- End fitting of a short tether on a trap. One links to the trap and one takes the stake.
- Datum: the point where the rope's end stop pulls on the fitting, with the rope leading away along the axis.
- Rope: 2.4 mm. Its stop is 8 mm long, 6 mm across and 4.8 mm across its flats, with a loose washer of 7 mm outside diameter and 0.5 mm thickness.
- The fitting must turn endlessly on the rope under load.
- Its far end must pass a 12 mm stake, or go round a closed ring of spring wire 4.3 mm thick and about 14 mm deep. The ring has no free end.
- Pull: 200 N.
- Sand, mud and water.
- The maker forms wire and has no machining.
- 60,000 a year.

With no machining, the bearing has to be wound. A single 2.3 mm wire forms a loop that ends in a barrel of 4.25 turns on one side and a flat ring on the other. The rope runs through both. The 5.1 mm bore leaves the rope loose, with room for grit, and the 7 mm washer can't enter.

The loop is 18 mm wide between wire centres and reaches about 38 mm from the ring. It passes the stake beyond the end of the stop. It is formed open, so it can go round the spring ring, and one press stroke closes it. The rope through ring and barrel then keeps it shut.

The ring rests on the barrel, so both sides of the loop share the pull. At worst, 100 N × 9 mm / 1.19 mm³ gives about 750 MPa at the corners. That calls for hard-drawn C45 wire and a pull test. The finish is oil.

CAD program (CadQuery, mm):

```python
"""Swivel."""

from math import asin, cos, sin, tan
import cadquery as cq

SWIVEL_WIRE = 2.3
BARREL_R, BARREL_TURNS, BARREL_PITCH = 3.7, 4.25, 2.5
RING_ANGLE = 290
LOOP_WIDTH, LOOP_SHOULDER, LOOP_TIP = 18, (26, 8.5), 43.5


def rounded_polyline(points, radii):
    """Edges of a polyline in space, with a radius for each inner corner."""
    edges, begin = [], points[0]
    for before, corner, after, radius in zip(points, points[1:], points[2:], radii):
        back, ahead = (before - corner).normalized(), (after - corner).normalized()
        setback = radius / tan(back.getAngle(ahead) / 2)
        arc_start, arc_end = corner + back * setback, corner + ahead * setback
        edges.append(cq.Edge.makeLine(begin, arc_start))
        edges.append(cq.Edge.makeTangentArc(arc_start, back * -1, arc_end))
        begin = arc_end
    return [*edges, cq.Edge.makeLine(begin, points[-1])]


def swivel_path():
    """A loop that ends in a wound barrel and in a flat ring; the cable runs through both and locks it shut."""
    half, (x, y), start = LOOP_WIDTH / 2, LOOP_SHOULDER, -BARREL_PITCH
    angle = asin(BARREL_R / half)
    # local z runs along -X, from the ring towards the barrel
    lean = cq.Location(cq.Plane((0, 0, 0), (0, -sin(angle), -cos(angle)), (-1, 0, 0)))
    ring = cq.Edge.makeCircle(BARREL_R, angle1=180 - RING_ANGLE, angle2=180).moved(lean)
    winding = lean * cq.Location((0, 0, -start))
    height = BARREL_TURNS * BARREL_PITCH
    barrel = cq.Wire.makeHelix(BARREL_PITCH, height, BARREL_R, lefthand=True).moved(winding).Edges()[0]
    last_turn = winding * cq.Location((0, 0, height), (0, 0, 1), -360 * BARREL_TURNS)
    tail = cq.Edge.makeTangentArc(
        cq.Vector(BARREL_R, 0, 0), cq.Vector(0, -1, 0), cq.Vector(BARREL_R, -2.5, 2.5)
    ).moved(last_turn)
    loop = rounded_polyline(
        [
            ring.endPoint(),
            cq.Vector(0, half, 0),
            cq.Vector(x, y, 0),
            cq.Vector(LOOP_TIP, 0, 0),
            cq.Vector(x, -y, 0),
            cq.Vector(start, -half, 0),
            barrel.startPoint(),
        ],
        [4.5, 18, 4.5, 18, 7.5],
    )
    return cq.Wire.assembleEdges([ring, *loop, barrel, tail])


path = swivel_path()
d = SWIVEL_WIRE

result = (
    cq.Workplane(cq.Plane(path.positionAt(0), normal=path.tangentAt(0)))
    .circle(d / 2)
    .sweep(path, transition="transformed")
)
```
